Design the zone of a high-voltage fuse element that melts first. It carries 0.5 A continuously in packed sand, in a link standing in air at 40 °C, and may lose 10 W. A bead of tin, which melts at 232 °C, sits on the wire at mid-length; it must stay solid at 0.5 A and melt at a lasting 1.5 A, so that it dissolves the wire. The wire is wound on a ceramic core with six ribs, 6 mm across the tips, and the bead must hang between two ribs. From the middle of the core, thicker coils of 0.15 mm copper alloy wire at 4.6 mm pitch begin 71.8 mm to each side, and are welded alongside this one over 150° of a turn. At least 0.55 m of wire is needed here to hold the arc voltage. One goes in each link, 50,000 a year.

Heating enough at so small a current takes a fine wire of high resistivity. Copper would have to be about 0.02 mm thick to heat equally, too fine to handle. Manganin does it at 0.1 mm, a stock gauge that can be wound on the core, welds to its neighbours and dissolves in tin.

With 32 turns at 4.6 mm pitch the coil is 147.2 mm long. It reaches 73.6 mm to each side, 1.8 mm past the start of the thicker coils, which is the 150° needed for the welds. Taut over the ribs it holds about 0.61 m of wire: 0.00043 × 610 / 0.00785 = 33 ohm, or 8.3 W at 0.5 A.

I estimate 125 °C at 0.5 A, so the tin stays solid. At 1.5 A the rise is nine times as great, far past 232 °C. The coil starts between two ribs, and sixteen whole turns later its mid-point lies between the same two, where the bead hangs clear.

The part in FreeCAD (millimetres):

```python
"""Middle coil. The thin zone, which melts first."""

import FreeCAD as App
import Part
from FreeCAD import Vector

CORE_D = 6
MIDDLE_WIRE = 0.1
MIDDLE_R = (CORE_D + MIDDLE_WIRE) / 2
PITCH = 4.6
TURNS = 32  # in each coil
ZONE_L = TURNS * PITCH


def wire(path, d):
    """Round wire along a path; its section is a circle in twelve arcs."""
    first = path.Edges[0]
    start = first.valueAt(first.FirstParameter)
    direction = first.tangentAt(first.FirstParameter)
    section = Part.Wire([Part.makeCircle(d / 2, start, direction, angle, angle + 30) for angle in range(0, 360, 30)])
    return path.makePipeShell([section], True, True)


path = Part.makeHelix(PITCH, ZONE_L, MIDDLE_R)
path.translate(Vector(0, 0, -ZONE_L / 2))

result = wire(path, MIDDLE_WIRE)
Part.show(result)
```
